Between an exoskeleton's right hip drive and the wearer lies a cover that the hip leans on, with up to 100 N. The output arm swings behind it. 120 a year. Datum: hip axis at the output flange; x forward, y up, z outward, with the drive upright; it is worn leaning 9 degrees forward.

- Arm: 28 wide, widening to 36 between 49 and 57 from the axis, z -6 to 0, hub 54 across. It swings from 25 degrees back to 109 forward of straight down and leaves the pod at its edge. No finger may follow it.
- Outer cover: rim at z 0.7, 2 thick, 114 wide at the top (y 61), 92 at the bottom (y -53).
- M3 screws into the drive at (24.3, 33.8) and (-36.1, -20.7), seats at z -6, and at (-10, 35), seat at z 0.6.
- Washer, 48 x 54 x 1.5, to bear on the arm's hub.
- Sensor board, 26 x 24 x 1, with its back at z -12 and M2 screws at (±9.5, -4); its wires lead upward.
- Frame tube, 25 x 14, axis at z 6.1, from (-20.4, 48.2) rearward at 41 degrees up. An M4 screw's head, 7.6 across, stands on its inner face at (-27.2, 60.1) and reaches z -3.1.
- With 1.5 of hook tape on it, and the belt's 1.5 of loop tape on that, it must stay within z -20.

The wearer's push has to reach the drive without pinching the arm. So 16 radial ribs, 2.4 wide and 6.5 high, stiffen the 2 mm floor; their tops stay 2.5 mm from the arm. In the middle a raised ring carries the washer 0.2 mm from the arm's hub. In normal walking it runs free, and when the hip leans in, the hub takes the load through a sliding face.

The floor's outside lies at z -17, so with hook tape it reaches -18.5, and with the belt's loop tape -20, which is the limit. Its edge is rounded to 6 mm for comfort.

The arm leaves through a slot 7.8 mm wide, from z -7.1 to the outer cover's rim: room for the 6 mm arm, too narrow for a finger.

Three screw posts reach the drive's seats, with their heads sunk below the floor. Two small posts with M2 inserts hold the sensor board, and a gap in the ring lets its wires out. Printing in PA12 powder makes ribs, posts and slot in one piece without a mould.

The part in CadQuery (millimetres):

```python
"""Pod back right."""

import cadquery as cq
from math import cos, pi, radians, sin

POD_PITCH = 9
THIGH_RANGE, THIGH_LEAD = (-25, 105), 7              # the wearer's thigh against the upright trunk; it runs this far ahead of the arm
HIP_RANGE, STOP_MARGIN = [a - THIGH_LEAD + POD_PITCH for a in THIGH_RANGE], 2   # the arm against the drive, which leans forward; its stops stand this far beyond
WALL = 2
CLEAR = {2: 2.2, 3: 3.4}                             # clearance holes
POST_D = 8
SMALL_INSERT_D, SMALL_INSERT_L = 3, 3                # M2
TUBE_H, TUBE_W, TUBE_WALL, TUBE_R = 25, 14, 1.5, 6
TUBE_DIP = 50
TUBE_OFFSET, TUBE_END = 23, 47                       # the last straight passes above the hip axis and ends short of it
SPIGOT_L = 36
SPIGOT_SCREW_SIDE = 4.5
HEAD_ROOM = (8.4, 3.6)                               # notch for the heads of the frame tube's screws: width and depth
POD_RIM, SEAM_Z = (57, 46, -53, 61, 19), 0.7         # half widths at top and bottom, low, high, corner
POD_INNER, POD_EDGE = -17, 6                         # face toward the wearer and the radius of its edge
RIB_T, RIB_TOP, RIB_RING, RIBS = 2.4, -8.5, 45, 16   # inside that face
THRUST, THRUST_GAP = (48, 54, 1.5), 0.2              # washer through which the wearer's hip leans on the arm's hub
WIRE_WAY, WIRE_ROOF = 5, -10.5                       # the output sensor's wires pass under it
SLOT_REAR, SLOT_FRONT, SLOT_W = -25, 49, 7.8         # heights at which the arm's slot ends; all along it is too narrow for a finger
BACK_FACE_SCREWS = [(-10, 35)]
ANGLE_Z = -12
ANGLE_SCREW = (9.5, -4)
FACE_Z = 0.6
LUG_SCREW = (24, -34)
ARM_T = 6


def boss(d, z0, z1, spots):
    """Round bosses from z0 to z1."""
    return cq.Workplane("XY", origin=(0, 0, z0)).pushPoints(spots).circle(d / 2).extrude(z1 - z0)


def inset(outline, by):
    top, bottom, low, high, corner = outline
    return (top - by, bottom - by, low + by, high - by, max(corner - 0.8 * by, 3))


def loop(outline, depth):
    """A rounded trapezium at a depth."""
    top, bottom, low, high, corner = outline
    points = [cq.Vector(x, y, depth) for x, y in ((-bottom, low), (bottom, low), (top, high), (-top, high))]
    runs = []
    for k, p in enumerate(points):
        a, b = [p + (q - p).normalized() * corner for q in (points[k - 1], points[(k + 1) % len(points)])]
        controls = (a, a + (p - a) * 0.56, b + (p - b) * 0.56, b)
        runs.append([
            sum((q * w for q, w in zip(controls, ((1 - t) ** 3, 3 * t * (1 - t) ** 2, 3 * t * t * (1 - t), t ** 3))), cq.Vector())
            for t in (0, 0.25, 0.5, 0.75, 1)])
    edges = []
    for k, run in enumerate(runs):
        start = runs[k - 1][-1]
        straight = [start + (run[0] - start) * (i / 4) for i in range(5)]
        for piece in (straight, run):
            edges.append(cq.Edge.makeSpline(piece, parameters=[0, 1, 2, 3, 4]))
    return cq.Wire.assembleEdges(edges)


def loft(loops, ruled=False):
    """A solid through a list of loops."""
    return cq.Workplane(obj=cq.Solid.makeLoft(loops, ruled))


def tray(rim, z_rim, z_floor, taper, edge):
    """A flat-bottomed cover whose lip enters the shell that it closes."""
    def at(by, z):
        return loop(inset(rim, by), z)

    def arc(by, z, r):
        return [at(by + r * (1 - sin(a)), z + r * (1 - cos(a))) for a in (0, pi / 6, pi / 3, pi / 2)]

    outer, inner = arc(taper, z_floor, edge), arc(taper + WALL, z_floor + WALL, edge - WALL)
    lip = loft([at(WALL + 0.4, z_rim), at(WALL + 0.8, z_rim + 2)], ruled=True)
    body = (
        loft(outer)
        .union(loft([outer[-1], at(0, z_rim)], ruled=True), tol=1e-5)
        .union(lip)
    )
    upper_cavity = [
        inner[-1],
        at(WALL + 0.2 * taper, z_rim - 3),
        at(WALL + 1.8, z_rim - 1.5),
        at(WALL + 1.8, z_rim + 3)]
    cavity = loft(inner).union(loft(upper_cavity, ruled=True), tol=1e-5)
    return body.cut(cavity)


TUBE_Z = FACE_Z + TUBE_W / 2 - TUBE_WALL
SPIGOT_TURN = 180 - TUBE_DIP + POD_PITCH
SPIGOT = cq.Location((0, 0, 0), (0, 0, 1), SPIGOT_TURN) * cq.Location((TUBE_END, -TUBE_OFFSET, 0))   # X up the tube from its end, Y toward the hip axis
ANGLE_SCREWS = [(s * ANGLE_SCREW[0], ANGLE_SCREW[1]) for s in (1, -1)]


def at_stop(way, x, y):
    """A point (aside, along) beside the arm as it stands at the rear (-1) or front (1) end of its swing."""
    turn = radians(HIP_RANGE[way > 0] + way * STOP_MARGIN)
    return (way * x * cos(turn) - y * sin(turn), way * x * sin(turn) + y * cos(turn))


LUG_SCREWS = [at_stop(way, *LUG_SCREW) for way in (-1, 1)]


def tube_notch():
    """The tube's way through the pod's top, open toward the seam."""
    notch = (
        cq.Workplane("YZ", origin=(-1, 0, 0))
        .center(0, TUBE_Z)
        .rect(TUBE_H + 1, TUBE_W + 1)
        .extrude(46)
        .edges("|X")
        .fillet(TUBE_R - 2)
    )
    return cq.Workplane(obj=notch.val().moved(SPIGOT))


def head_notch():
    notch = (
        cq.Workplane("XY", origin=(SPIGOT_L / 2, -SPIGOT_SCREW_SIDE, -HEAD_ROOM[1]))
        .rect(SPIGOT_L, HEAD_ROOM[0])
        .extrude(SEAM_Z + HEAD_ROOM[1])
    )
    return cq.Workplane(obj=notch.val().moved(SPIGOT))


def make_ribs():
    """They carry the tongue below the arm's slot."""
    floor, seat = POD_INNER + WALL, -ARM_T - THRUST_GAP - THRUST[2]
    low, high = [loop(inset(POD_RIM, by), z) for by, z in ((4.5, floor - 0.5), (2, RIB_TOP))]
    ring = [
        (RIB_RING, floor - 0.5), (THRUST[1], floor - 0.5), (THRUST[1], seat),
        (THRUST[0] - 0.4, seat), (THRUST[0] - 0.4, seat + 0.8), (RIB_RING, seat + 0.8)]
    wire_way = (
        cq.Workplane("XY", origin=(0, 0, floor - 1))
        .box(WIRE_WAY, THRUST[1], WIRE_ROOF - floor + 1, centered=(True, False, False))
    )
    return (
        cq.Workplane("XY", origin=(0, 0, POD_INNER))
        .polarArray(50, 180 / RIBS, 360, RIBS)
        .rect(80, RIB_T)
        .extrude(-POD_INNER)
        .cut(boss(THRUST[0], POD_INNER, 0, [(0, 0)]))
        .intersect(loft([low, high], ruled=True))
        .union(
            cq.Workplane("XZ")
            .polyline([(d / 2, z) for d, z in ring])
            .close()
            .revolve(360, (0, 0, 0), (0, 1, 0))
        )
        .cut(wire_way)
    )


def make_pod_back_right():
    """It rests on the drive's seats at its three screws and, when the wearer leans on it, on the arm's hub."""
    floor = POD_INNER + WALL
    slot = (
        cq.Workplane("XY", origin=(0, 0, SEAM_Z - SLOT_W))
        .polyline([(-80, SLOT_REAR), (-80, -80), (80, -80), (80, SLOT_FRONT), (45, SLOT_FRONT), (0, SLOT_REAR)])
        .close()
        .extrude(15)
    )
    p = tray(POD_RIM, SEAM_Z, POD_INNER, 2, POD_EDGE).cut(slot).union(make_ribs())
    for spots, top in ((LUG_SCREWS, -ARM_T), (BACK_FACE_SCREWS, FACE_Z)):
        p = (
            p.union(boss(POST_D + 2, floor - 1, top, spots))
            .cut(boss(CLEAR[3], POD_INNER, top, spots))
            .cut(boss(6.2, POD_INNER, top - WALL, spots))
        )
    return (
        p.union(boss(2 * SMALL_INSERT_D, floor - 1, ANGLE_Z, ANGLE_SCREWS))
        .cut(boss(SMALL_INSERT_D, ANGLE_Z - SMALL_INSERT_L, ANGLE_Z, ANGLE_SCREWS))
        .cut(boss(CLEAR[2], POD_INNER + 1.2, ANGLE_Z, ANGLE_SCREWS))
        .cut(head_notch())
        .cut(tube_notch())
    )


result = make_pod_back_right()
```
